A robot's nose opens upward as a hood, and something on each side must stop it at 105° while leaving it free until then. Zero is the hinge axis, seen from the side.

One stud is on the fixed body, 15 mm behind and 242 mm below zero. The other is on the hood, 20 mm ahead and 122 mm below zero when shut. Both are 7.1 mm in diameter and 8 mm long, with a 1.6 mm nylon washer at each end of that length. The washers are 16 mm across.

Someone may pull the open hood's edge with 100 N, 560 mm from the hinge. Assume that one side takes it all. With the hood shut, the space is free down to 450 mm below zero. It is dry in there, and people's hands come near. Yearly need: 24.

Shut, the studs are 125 mm apart; at 105° they are 319.5 mm apart. A link with an eye on the hood's stud and a long slot over the body's stud gives free travel and then a hard stop, with no joint in the middle.

The slot starts 6 mm short of the shut position, so the stay never holds the hood off its seat. Its far end is set so that the stud meets it at 105°, with the 0.5 mm play of the 7.6 mm slot allowed for. Overall the stay is 337 mm long, and shut it ends about 438 mm below the hinge.

Open, the stay pulls 83 mm from the hinge axis, so 100 N at the edge becomes 100 × 560 / 83 = 675 N. Beside the slot two strips of 5.2 × 4 mm remain: 16 MPa.

Steel of 4 mm leaves 0.8 mm of play between the washers. It is one flat laser-cut profile with round ends, brushed for the hands and zinc plated.

The model, in CadQuery:

```python
"""Hood stay. The slot's end stops the hood.

The stay is drawn along x, with the middle of its eye at the origin. The studs' places are (x, z) on the robot, x forward and z up from the floor; there the hinge axis lies at (92, 778)."""

import math

import cadquery as cq

BAR = 4
BODY_SEAM = 92
BODY_TOP = 770
HOOD_OPEN = 105
TORQUE_HINGE_K = 16  # barrel diameter
STAY_EYE, STAY_PIN = (112, 656), (77, 536)  # a stay turns on the hood's stud and slides on the body's
STAY_W = 18
STAY_SLOT = 7.6
STAY_STUD_D = 7.1
HOOD_PIVOT = cq.Vector(BODY_SEAM, 0, BODY_TOP + TORQUE_HINGE_K / 2)
STAY_FOOT, STAY_HEAD = (cq.Vector(x, 0, z) for x, z in (STAY_PIN, STAY_EYE))
hood_turn = cq.Matrix()
hood_turn.rotateY(math.radians(-HOOD_OPEN))
STAY_SHUT = (STAY_FOOT - STAY_HEAD).Length
STAY_OPEN = (STAY_FOOT - HOOD_PIVOT - (STAY_HEAD - HOOD_PIVOT).transform(hood_turn)).Length

end = STAY_OPEN - (STAY_SLOT - STAY_STUD_D) / 2
start = STAY_SHUT - 6
stay = (
    cq.Workplane("XY")
    .moveTo(end / 2, 0)
    .slot2D(end + STAY_W, STAY_W)
    .moveTo(0, 0)
    .circle(STAY_SLOT / 2)
    .moveTo((start + end) / 2, 0)
    .slot2D(end - start + STAY_SLOT, STAY_SLOT)
    .extrude(BAR / 2, both=True)
)

result = stay
```
